In the breaker's box an insulating beam holds four live copper bars, to which the site bolts its load cables. The beam needs a fixing to the box's steel wall at each end. That is this part: two a set, 300 a year.

Zero is the inner face of the end wall, level with the middle of the beam's back face. The beam is 30 mm high and 25 mm thick, and stops 6 mm from the wall. It has a 9 mm hole, front to back, 24 mm from the wall. It goes in from the front after the box is painted, and must come out again. The nearest live bar begins 133 mm from the wall. Live parts need 8 mm through air and 14 mm over surfaces.

Spanners on the cable bolts, with about 55 Nm, try to twist the bars on the breaker's terminals, which are 40 mm above the middle of the beam. In a short circuit, with an estimated first peak of 8 kA, each bar is pushed sideways with about 29 N. If all four pushed one way, each fixing would take 58 N.

Wall and beam meet at a right angle, so a short piece of standard angle joins them: S235, 40 x 40 x 4 mm, sawn, drilled once, welded to the wall and coated with the box.

One leg lies on the wall and the other behind the beam. The beam is then offered up from the front and held by an M8 bolt, so it comes out without touching the weld.

- **Length:** 30 mm, the beam's own height, so the beam bears on the leg over its full height.
- **Hole:** 9 mm, 24 mm from the wall. The nut's flange, 17.9 mm across, clears the other leg by 11 mm.
- **Insulation:** the leg ends 40 mm from the wall, which leaves 93 mm to the nearest live bar.
- **Strength:** beside the hole there are 21 x 4 = 84 mm2, and 58 N gives 0.7 MPa. A spanner asks more: if the terminal didn't grip its bar, 55 Nm over 40 mm would push the beam with some 1400 N. One fixing alone would then see 17 MPa, and S235 yields at 235. The 2 mm wall would bulge first, so the bars are tightened on the breaker before any cable is bolted on. All four, tied by the beam, then hold the torque between them, 14 Nm each. At a friction of 0.15 and a mean radius of 10 mm that takes a clamp of 9 kN, which the terminal's M12 bolt gives when tightened with some 22 Nm.

The hole is at mid-length, so the same piece, turned over, fits the other end.

The model, in build123d:

```python
"""Bar cleat."""

from math import radians, tan
from build123d import *

X = Vector(1, 0, 0)
Y = Vector(0, 1, 0)
Z = Vector(0, 0, 1)
NEAR, FAR = BOTH = (-1, 1)
ADD, CUT = Mode.ADD, Mode.SUBTRACT
T = 2  # sheet of the house, the guards and the boxes
CLEAR = {4: 4.5, 5: 5.5, 6: 6.6, 8: 9, 10: 11, 12: 13.5, 16: 17.5}
BOX_L = 520
BAR_SUPPORT = (BOX_L - 16, 25, 30)
BAR_CLEAT = (40, 4)


def route(points, radii, closed=False):
    """A wire through points, with its corners rounded."""
    spots, corners, edges = [Vector(p) for p in points], [], []
    for k, (p, r) in enumerate(zip(spots, radii)):
        if r and (closed or 0 < k < len(spots) - 1):
            u, v = (spots[k - 1] - p).normalized(), (spots[(k + 1) % len(spots)] - p).normalized()
            setback = r / tan(radians(u.get_angle(v)) / 2)
            corners.append((p + u * setback, -u, p + v * setback))
        else:
            corners.append((p, None, p))
    for k, (start, heading, end) in enumerate(corners):
        following = corners[(k + 1) % len(corners)][0]
        if heading is not None:
            edges.append(Edge.make_tangent_arc(start, heading, end))
        if (closed or k < len(corners) - 1) and (following - end).length > 1e-6:
            edges.append(Edge.make_line(end, following))
    return Wire(edges)


def outline(corners):
    """A sketch with these corners; a third number rounds the corner."""
    if not isinstance(corners, list):
        return corners
    return Face(route([c[:2] for c in corners], [sum(c[2:]) for c in corners], closed=True))


def spaced(pitch, count, middle=0):
    return [middle + pitch * (k - (count - 1) / 2) for k in range(count)]


def pad(axis, start, end, *sketches, mode=ADD):
    """Extrudes sketches along an axis. They are drawn in (y, z), (x, z) or (x, y)."""
    plane = Plane(axis * start, x_dir=Y if axis == X else X, z_dir=-Y if axis == Y else axis)
    extrude([plane * outline(sketch) for sketch in sketches], end - start, dir=axis, mode=mode)


def site(x, y, z, way=Z):
    """The place of a fastener: under its head, which points this way."""
    return Plane((x, y, z), z_dir=way).location


def within(frame, places):
    return [frame * place for place in places]


def holes(places, d, depth, home=Pos()):
    """Drills at the fasteners' places. home: where the piece lies in their frame."""
    with Locations(*within(home.inverse(), places)):
        Cylinder(d / 2, depth, align=(Align.CENTER, Align.CENTER, Align.MAX), mode=CUT)


def angle_section(leg, t):
    return [(0, 0), (leg, 0), (leg, t), (t, t), (t, leg), (0, leg)]


BAR_CLEAT_BOLTS = [site(x, 0, 0, -Y) for x in spaced(BOX_L - 2 * T - 48, 2)]
BAR_CLEATS = [Plane((end * (BOX_L / 2 - T), BAR_SUPPORT[1], 0), X * -end, Z * -end).location for end in BOTH]

half = BAR_SUPPORT[2] / 2
with BuildPart() as angle:
    pad(Z, -half, half, angle_section(*BAR_CLEAT))
    holes(BAR_CLEAT_BOLTS[:1], CLEAR[8], BAR_SUPPORT[1] + BAR_CLEAT[1], BAR_CLEATS[0])

result = angle.part
```
